A drone's canopy has a long opening in its top, and this part closes it flush. Heights are from the body's seam; y points to the nose. The canopy's pocket is 39.3 mm wide, ends in an arc at y -53.6 and is open at the nose, y 60.6. Its ledge lies 1 mm under the finished surface. That surface stands at z 15 along the middle from y -25 to 33, with a radius of 130 mm across; it falls with a radius of 120 mm to the nose and 450 mm to the tail. Beside the pocket the canopy is a bevel that rises inward at 32° on the straight flanks, and meets the pocket's edge there at z 13.2. Two straps cross below at y ±30, tops at z 10 and 1 mm thick. Screws of 1.4 × 4 mm come up through them at x ±13. No screw may show from above. The only load is a thumb's push.

Flush and without visible screws means a thin skin with blind bosses, which ABS moulds well. The skin is 1 mm thick and follows the given crown. The crown alone would not be flush at the edge: on the straight flanks it would stand at z 13.5, 0.3 mm above the canopy beside it, toward the tail up to about 0.4 mm and toward the nose up to about 0.5 mm above it. So the panel's upper edge is bevelled to carry on the canopy's slope, over a strip about 0.5 mm wide on the flanks, up to 0.7 mm toward the tail and 1 mm toward the nose; about 0.5 mm of edge is left at the thinnest, save at the two nose corners, which round off with the canopy's. The same cut ends the panel flush with the canopy's nose. Its outline is 39.1 mm wide, which leaves 0.1 mm a side in the pocket.

Four bosses, 3.4 mm across at the root, drop to z 10 and stand on the straps. The screws then pull boss against strap and cannot dish the panel. The pilot holes are 1.1 mm and end at z 13.5. That is 0.5 mm beyond the screw's tip and still leaves about 0.8 mm of plastic above, so nothing breaks through. The bosses narrow by 1° a side toward their ends, and the part leaves its mould straight along z.

CAD program (CadQuery, mm):

```python
"""Top panel."""

import math
import cadquery as cq

WALL = 1
DRAFT = 1
PLAY = 0.1
SMALL_LENGTH = 4
SMALL_PILOT = 1.1
SMALL_BOSS = 3.2
BODY_PLAN = (27.2, 60.6, 25, 102, -25, 98, -59.3, 64)  # the canopy at the foot of its bevel
RIDGE_PLAN = (17.6, 60.4, 32, 72, -25, 76, -52.8, 44)  # and at the top
PANEL_PLAN = (19.6, 60.6, 34, 300, -27, 76, -53.6, 51)
NOSE_CORNER, TAIL_CORNER = 1, 3
FRAME_TOP = 5
BEVEL_FOOT, RIDGE_TOP = 8.5, 14.5
CROWN = 15
CROWN_RADIUS, NOSE_SLOPE_FROM, NOSE_SLOPE_RADIUS, TAIL_SLOPE_FROM, TAIL_SLOPE_RADIUS = 130, 33, 120, -25, 450
STRAP_Y = 30
STRAP_TOP = 10
PANEL_SCREW_X = 13
PANEL_SCREWS = [(sx * PANEL_SCREW_X, sy * STRAP_Y) for sy in (1, -1) for sx in (-1, 1)]


def tan(angle):
    return math.tan(math.radians(angle))


def turned(*corners):
    """A solid of revolution about z through (radius, height) corners."""
    return cq.Workplane("XZ").polyline(corners).close().revolve(360, (0, 0, 0), (0, 1, 0))


def pilot_hole(diameter, mouth, floor):
    """A blind hole for a thread-forming screw, with a lead-in."""
    lead, radius = 0.2, diameter / 2
    return turned((0, mouth - lead), (radius + 0.2, mouth - lead), (radius + 0.2, mouth), (radius, mouth + lead), (radius, floor), (0, floor))


def plan(sizes, inset=0, nose_out=0):
    """An outline of the body seen from above: flat nose, bowed flanks, round tail."""
    half, nose, front_from, front_radius, rear_from, rear_radius, tail, tail_radius = sizes
    half, nose, tail = half - inset, nose - inset + nose_out, tail + inset
    front_radius, rear_radius, tail_radius = front_radius - inset, rear_radius - inset, tail_radius - inset
    nose_x = half - front_radius + math.sqrt(front_radius ** 2 - (nose - front_from) ** 2)
    flank, stern = cq.Vector(half - rear_radius, rear_from), cq.Vector(0, tail + tail_radius)
    gap = (stern - flank).Length
    along = (rear_radius ** 2 - tail_radius ** 2 + gap ** 2) / (2 * gap)
    way = (stern - flank).normalized()
    corner = flank + way * along + cq.Vector(way.y, -way.x) * math.sqrt(rear_radius ** 2 - along ** 2)
    outline = (
        cq.Workplane("XY")
        .moveTo(-nose_x, nose)
        .lineTo(nose_x, nose)
        .radiusArc((half, front_from), front_radius)
        .lineTo(half, rear_from)
        .radiusArc((corner.x, corner.y), rear_radius)
        .threePointArc((0, tail), (-corner.x, corner.y))
        .radiusArc((-half, rear_from), rear_radius)
        .lineTo(-half, front_from)
        .radiusArc((-nose_x, nose), front_radius)
        .close()
    )
    return (
        cq.Sketch()
        .face(outline.val())
        .vertices("<Y")
        .fillet(TAIL_CORNER)
        .reset()
        .vertices(">Y")
        .fillet(NOSE_CORNER)
        .reset()
    )


def roof(depth=0):
    """All that lies under the crowned top of the body, lowered by depth."""
    half, run = 30, 34
    top = CROWN - depth
    fall = lambda radius, reach: radius - math.sqrt(radius ** 2 - reach ** 2)
    start = (TAIL_SLOPE_FROM - run, top - fall(TAIL_SLOPE_RADIUS, run))
    spine = (
        cq.Workplane("YZ")
        .moveTo(*start)
        .radiusArc((TAIL_SLOPE_FROM, top), TAIL_SLOPE_RADIUS)
        .lineTo(NOSE_SLOPE_FROM, top)
        .radiusArc((NOSE_SLOPE_FROM + run, top - fall(NOSE_SLOPE_RADIUS, run)), NOSE_SLOPE_RADIUS)
    )
    heading = (0, math.sqrt(TAIL_SLOPE_RADIUS ** 2 - run ** 2), run)
    edge = -fall(CROWN_RADIUS, half)
    return (
        cq.Workplane(cq.Plane(origin=(0, *start), xDir=(-1, 0, 0), normal=heading))
        .moveTo(-half, edge)
        .threePointArc((0, 0), (half, edge))
        .lineTo(half, -CROWN)
        .lineTo(-half, -CROWN)
        .close()
        .sweep(spine, transition="transformed")
    )


# the canopy's bevel and nose carry on over the panel's edge; the last level only clears the crown
canopy = (
    cq.Workplane("XY")
    .placeSketch(
        plan(BODY_PLAN).moved(cq.Location(cq.Vector(0, 0, BEVEL_FOOT))),
        plan(RIDGE_PLAN).moved(cq.Location(cq.Vector(0, 0, RIDGE_TOP))),
        plan(RIDGE_PLAN).moved(cq.Location(cq.Vector(0, 0, CROWN + 1))),
    )
    .loft(ruled=True)
)

panel = (
    cq.Workplane("XY", origin=(0, 0, FRAME_TOP))
    .placeSketch(plan(PANEL_PLAN, PLAY / 2, nose_out=2))
    .extrude(CROWN + 1 - FRAME_TOP)
    .intersect(roof())
    .intersect(canopy)
    .cut(roof(WALL))
)

boss_radius, boss_top = (SMALL_BOSS + 0.2) / 2, CROWN - 1.3
boss = turned(
    (0, STRAP_TOP),
    (boss_radius - (boss_top - STRAP_TOP) * tan(DRAFT), STRAP_TOP),
    (boss_radius, boss_top),
    (0, boss_top),
)
pilot = pilot_hole(SMALL_PILOT, STRAP_TOP, STRAP_TOP + SMALL_LENGTH - WALL + 0.5)
for x, y in PANEL_SCREWS:
    panel = panel.union(boss.translate((x, y, 0))).cut(pilot.translate((x, y, 0)))

result = panel
```
